- Screens the air pads and magnets under one corner of a sliding base from feet and dirt, on three sides. It comes off by hand for service.
- Fixed to the edges of a plate 588 mm wide and 294 mm deep, with 27 mm corner radii. The plate lies 136 to 161 mm above the floor.
- The plate's M6 threads lie 148.5 mm above the floor: eight in front, at 90, 145, 200 and 255 mm either side of the middle, and one on each flank, 254 mm behind the front edge.
- A strip 16 mm high is riveted round its foot, with 4 mm rivets 25, 130 and 240 mm either side of the middle.
- Two bow handles, M5, 80 mm between feet.
- The floor must never be touched. Accelerations reach 25 m/s².
- Number: 18 a year.

A screen that carries only itself can be sheet: 2 mm DC01, laser-cut flat with all its holes and then formed to a U, 592 mm wide and 294 mm deep. One piece leaves no joint at the corners. They are rolled to 25 mm inside, so that the sheet follows the plate's rounded corners.

It is 150 mm high and hangs 8 mm above the floor. That puts the screw holes 9.5 mm below its top edge, and leaves the foot clear when the base settles. The holes are 6.6 mm for M6.

The handles sit on the flanks, 60 mm behind the front, with their feet one above the other at 30 and 110 mm. A fitter can then pull the skirt straight off once the ten screws are out.

Rivets in front alone would leave the legs of the strip round the foot loose. They run back 267 mm along the flanks: in 2 mm steel, with nothing to hold them, their ends spring out more than 2 mm at 25 m/s², and beat on the sheet. So each flank has a 4.2 mm hole for one more rivet, 8 mm above the foot and 280 mm behind the front. A hole of the same size in each leg of the strip, in line with this one, is asked of the strip's designer.

The model, in FreeCAD:

```python
"""Skirt, lying on its front: y runs up from its foot, which hangs 8 mm above the floor, and z runs back from its front face."""

import math
import FreeCAD as App
import Part
from FreeCAD import Vector

UP = Vector(0, 0, 1)
X, Y = Vector(1, 0, 0), Vector(0, 1, 0)
SIDES = (-1, 1)

CLEAR = {3: 3.4, 5: 5.5, 6: 6.6, 8: 9, 10: 11, 12: 13.5, 20: 22}
FLOOR = 49
DECK, PLATE = 280, 10
UNDER_DECK = DECK - PLATE
RIM_H = 60
UNIT_X, UNIT_HALF, UNIT_T, UNIT_CORNER = (-130, 164), 294, 25, 25
UNIT_Z = UNDER_DECK - RIM_H - UNIT_T
SKIRT_T, SKIRT_Z, SKIRT_H, HEM_H = 2, FLOOR + 8, 150, 16
SKIRT_SCREWS, SKIRT_SIDE_SCREW = [s * x for s in SIDES for x in (90, 145, 200, 255)], -90
RIVETS = [(s * x, HEM_H / 2) for s in SIDES for x in (25, 130, 240)]
SIDE_RIVET = 280  # behind the front: it holds the end of the strip's leg
RIVET_HOLE = 4.2
HANDLE_SPAN = 80
HANDLE_BACK = 60
HANDLE_Z = 30


def holes(points, way, d, depth):
    """Drills through a sheet from points on its outer face; way points into the sheet."""
    return [Part.makeCylinder(d / 2, depth + 2, p - way, way) for p in points]


def channel(width, height, t, radius):
    """The section across y of a sheet whose two edges are bent up."""
    w, z = width / 2, radius + t
    c = w - z
    k = math.sqrt(0.5)

    def line(x1, z1, x2, z2):
        return Part.LineSegment(Vector(x1, 0, z1), Vector(x2, 0, z2)).toShape()

    def bend(s, r):
        return Part.Arc(
            Vector(s * c, 0, z - r),
            Vector(s * (c + r * k), 0, z - r * k),
            Vector(s * (c + r), 0, z),
        ).toShape()

    return Part.Face(Part.Wire([
        line(-w, height, -w, z),
        bend(-1, radius + t),
        line(-c, 0, c, 0),
        bend(1, radius + t),
        line(w, z, w, height),
        line(w, height, w - t, height),
        line(w - t, height, w - t, z),
        bend(1, radius),
        line(c, t, -c, t),
        bend(-1, radius),
        line(-w + t, z, -w + t, height),
        line(-w + t, height, -w, height),
    ]))


SKIRT_W, SKIRT_DEEP = 2 * (UNIT_HALF + SKIRT_T), UNIT_X[1] - UNIT_X[0]
HANDLE_FEET = [(y, HANDLE_BACK) for y in (HANDLE_Z, HANDLE_Z + HANDLE_SPAN)]

row = UNIT_Z + UNIT_T / 2 - SKIRT_Z
part = channel(SKIRT_W, SKIRT_DEEP, SKIRT_T, UNIT_CORNER).extrude(Y * SKIRT_H)
drills = holes([Vector(x, row, 0) for x in SKIRT_SCREWS], UP, CLEAR[6], SKIRT_T)
drills += holes([Vector(x, y, 0) for x, y in RIVETS], UP, RIVET_HOLE, SKIRT_T)
for s in SIDES:
    face, way = s * SKIRT_W / 2, X * -s
    drills += holes([Vector(face, row, UNIT_X[1] + SKIRT_T - SKIRT_SIDE_SCREW)], way, CLEAR[6], SKIRT_T)
    drills += holes([Vector(face, y, z) for y, z in HANDLE_FEET], way, CLEAR[5], SKIRT_T)
    drills += holes([Vector(face, HEM_H / 2, SIDE_RIVET)], way, RIVET_HOLE, SKIRT_T)

result = part.cut(drills)
Part.show(result)
```
